- Carries a spool of welding wire on a robot, lets it turn, and brakes it lightly so that it doesn't run on when the feed stops.
- Datum: front face of the post that holds the spindle.
- Spindle: 19.92 mm, which gives a 20 mm bore 0.08 mm of running play; fixed, plain up to 100 mm, then M10 for a nut.
- A friction washer of 44 mm ends at 10 mm; the hub must be pressed on it by a 28 mm spring under the M10 nut, with a 37 mm thrust washer.
- Spool EN ISO 544 S300: bore 50.5 mm, 103 mm wide, near side at 18.5 mm, drive hole 44.5 mm off centre; 8 kg full. A hand nut must hold it on.
- The wire is live while welding; the post is not.
- 400 a year.

Acetal runs on the steel spindle without grease and insulates the spool from the post. The load is small: 78 N on a 20 by 68 mm bearing is 0.06 MPa. The hub is turned from bar.

A 112 mm flange, 8.5 mm thick, sets the spool's position and rubs on the friction washer. A reamed 8 mm hole in it takes the drive pin. The 50 mm body fits the spool's bore with 0.5 mm of play.

The front is bored to 38 mm to hide spring and thrust washer. That pocket stops at 78 mm. The spool's centre is at 70 mm, so its weight still falls within the bearing and the hub doesn't tip.

The end has an M48 × 2 thread for the hand nut. It starts at 119 mm, just behind the spool's outer side, so the nut always reaches the spool.

CAD program (CadQuery, mm):

```python
"""Spool hub."""

import cadquery as cq

LEAD_IN = 0.5
PLATE = 9.53
POST_Y = -168
SPOOL_Y = -196
SPOOL_PIN = 44.5
POST_FACE = POST_Y - PLATE

SPOOL_BACK = POST_FACE - SPOOL_Y
HUB_START, HUB_END, DRAG_SEAT = 10, 138, 78

flange = (
    cq.Workplane("XY", origin=(0, 0, HUB_START))
    .circle(112 / 2)
    .extrude(SPOOL_BACK - HUB_START)
    .edges("%CIRCLE")
    .chamfer(LEAD_IN)
)
barrel = (
    cq.Workplane("XY", origin=(0, 0, HUB_START))
    .circle(50 / 2)
    .extrude(114 - HUB_START)
    .faces(">Z")
    .edges()
    .chamfer(LEAD_IN)
)
groove = cq.Workplane("XY", origin=(0, 0, 114)).circle(45 / 2).extrude(119 - 114)
nose = (
    cq.Workplane("XY", origin=(0, 0, 119))
    .circle(48 / 2)
    .extrude(HUB_END - 119)
    .edges("%CIRCLE")
    .chamfer(LEAD_IN)
)

# stepped bore, with its square corners chamfered
hub = (
    flange.union(barrel)
    .union(groove)
    .union(nose)
    .faces(">Z")
    .workplane(origin=(0, 0, HUB_END))
    .cboreHole(20, 38, HUB_END - DRAG_SEAT)
)
hub = hub.edges("%CIRCLE").edges(cq.selectors.RadiusNthSelector(0)).chamfer(LEAD_IN)
hub = hub.faces(">Z").edges(cq.selectors.RadiusNthSelector(0)).chamfer(LEAD_IN)

# drive pin
drive_pin = (
    cq.Workplane("XY", origin=(SPOOL_PIN, 0, HUB_START))
    .circle(8 / 2)
    .extrude(SPOOL_BACK + 1 - HUB_START)
)

result = hub.cut(drive_pin)
```
